We need the walking surface for the foot of a two-legged walking machine, six a year. It is bonded under a foam cushion. The cushion is 158 mm wide and runs from 241 mm ahead of the ankle axis to 111 mm behind it, with 6 mm corner radii at the toe and 54 mm at the heel. Four 20 mm holes go right through it, clear of the sole plate's screw heads: 48 mm either side of the middle, 190 mm ahead of the ankle axis and 56 mm behind it. A metal sole plate above the foam stands out 1 mm further all round.

The ankle height leaves at most 8 mm between cushion and floor. One foot may carry the whole 1,430 N. Floors are indoor, dry and level; the foot must not slip or mark them, and it will scuff against door sills.

Grip and scuffing call for rubber. It must be a non-marking grade, as ordinary rubber filled with carbon black leaves streaks on a floor. A flat sheet is enough on level floors. I make it 6 mm thick, inside the 8 mm allowed.

The outline follows the sole plate, not the foam: 160 × 354 mm, with corners of 6 mm at the toe and 55 mm at the heel. It therefore stands 1 mm proud of the cushion, and a sill meets rubber before it meets foam. The area is about 55,300 mm², so 1,430 N presses with only 0.026 MPa when the foot is flat.

Six pieces a year don't pay for a mould or a cutting die. A laser cuts the outline from sheet. The tread has no holes, so it is bonded wherever the foam touches it: about 53,100 mm², which is all but the 1 mm rim and the cushion's four holes.

CAD program (build123d, mm):

```python
"""Tread."""

import math
from build123d import *

TOE_Y, HEEL_Y, FOOT_HALF, HEEL_R = -242, 112, 80, 55
TREAD_TOP = 6


def both(half):
    """A whole outline from its half on the plus side."""
    return [*half, *((-p[0], *p[1:]) for p in reversed(half) if p[0])]


def spot(axis, u, v, w):
    """The point (u, v) across an axis, at w along it: (y, z) across x, (x, z) across y, (x, y) across z."""
    return Vector({"x": (w, u, v), "y": (u, w, v), "z": (u, v, w)}[axis])


def sketch(corners, axis="z", w=0):
    """A face from corners (u, v); a third figure is a corner's radius or, if negative, its chamfer."""
    points = [spot(axis, c[0], c[1], w) for c in corners]
    ends, edges = [], []
    for k, (p, corner) in enumerate(zip(points, corners)):
        size = corner[2] if len(corner) > 2 else 0
        back, on = (points[k - 1] - p).normalized(), (points[(k + 1) % len(points)] - p).normalized()
        half = math.radians(back.get_angle(on)) / 2
        reach = size / math.tan(half) if size > 0 else -size
        ends.append((p + back * reach, p + (back + on).normalized() * (size / math.sin(half) - size) if size > 0 else None, p + on * reach))
    for k, (start, middle, end) in enumerate(ends):
        if (start - ends[k - 1][2]).length > 1e-6:
            edges.append(Edge.make_line(ends[k - 1][2], start))
        if (end - start).length > 1e-6:
            edges.append(Edge.make_line(start, end) if middle is None else Edge.make_three_point_arc(start, middle, end))
    return Face(Wire(edges))


def slab(corners, axis, w0, w1, mode=Mode.ADD):
    """An outline extruded along an axis."""
    extrude(sketch(corners, axis, w0), amount=abs(w1 - w0), dir=spot(axis, 0, 0, w1 - w0).normalized(), mode=mode)


def sole_outline(less=0):
    return both([(FOOT_HALF - less, TOE_Y + less, 6), (FOOT_HALF - less, HEEL_Y - less, HEEL_R - less)])


with BuildPart() as tread:
    slab(sole_outline(), "z", 0, TREAD_TOP)

result = tread.part
```
